- Lets pumped water back into a laboratory bath through the tank's side wall, and clamps the hose elbow behind that wall.
- Datum: the wall's inner face, on the hole's axis.
- The wall is 0.8 mm thick with a 14.3 mm hole.
- Inside lies a silicone gasket, 23 x 14 mm and 2 mm thick, to be squeezed to 1.6 mm.
- Outside sits the elbow, with a female M14 x 1.5 thread from 2 to 8 mm behind the datum. It cannot be reached once the bath is built, so the joint must be undone from within the tank.
- A sheet-metal rack is lowered past, its edge 5.6 mm from the wall when centred, though it may stray toward the wall.
- Flow 4 L/min; water to 100 °C.
- One per bath: 3,000 a year.

The only access is from inside the tank, so the nozzle is a hollow screw turned by a key in its own bore. An 8 mm hexagon runs right through it. The opening is about 55 mm², so 4 L/min leaves at roughly 1.2 m/s.

I turn it from 19 mm hexagon bar in brass C360, which cuts quickly and stands hot water, though it tarnishes. The M14 x 1.5 thread ends 7.4 mm behind the wall's inner face, which puts 5.4 mm of it in the elbow.

A round pad, 18.6 mm across and 0.4 mm high, presses on the gasket, so the hexagon's corners do not dig into it.

The head stands 4.6 mm off the wall, 1 mm clear of the centred rack's edge. It is coned at 30° to the wall, so a straying rack edge slides off, unless it comes within 2 to 3 mm of the wall.

The part in CadQuery (millimetres):

```python
"""Nozzle. A round pad bears on the gasket; the rack's edge slides off the coned head.

z = 0 is the pad's face, 1.6 mm into the tank from the wall's inner face; +z points into the water.
"""

from math import cos, radians, tan
import cadquery as cq

PORT_D = 14
GASKET_T = 2
GASKET_SET = 1.6
NOZZLE_AF = 19
NOZZLE_H = 3
NOZZLE_L = 9
NOZZLE_CONE = 30
KEY_AF = 8
KEY_PILOT = 8.2


def turned(*points):
    """A round body about z from its half section (radius, z)."""
    return cq.Workplane("XZ").polyline(points).close().revolve(360, (0, 0, 0), (0, 1, 0))


NOZZLE_RIM, NOZZLE_PAD = (10.3, 0.7), (NOZZLE_AF / 2 - 0.2, GASKET_T - GASKET_SET)
NOZZLE = [(PORT_D / 2 - 1, -NOZZLE_L), (PORT_D / 2, 1 - NOZZLE_L), (PORT_D / 2, 0), (NOZZLE_PAD[0], 0), NOZZLE_PAD, (NOZZLE_RIM[0], NOZZLE_PAD[1]), NOZZLE_RIM,
          (NOZZLE_RIM[0] - (NOZZLE_H - NOZZLE_RIM[1]) / tan(radians(NOZZLE_CONE)), NOZZLE_H)]

hexagons = (
    cq.Workplane("XY")
    .polygon(6, NOZZLE_AF / cos(radians(30)))
    .polygon(6, KEY_AF / cos(radians(30)))
    .extrude(NOZZLE_L, both=True)
)
nozzle = turned((KEY_PILOT / 2, -NOZZLE_L), *NOZZLE, (KEY_PILOT / 2, NOZZLE_H)).intersect(hexagons)

result = nozzle
```
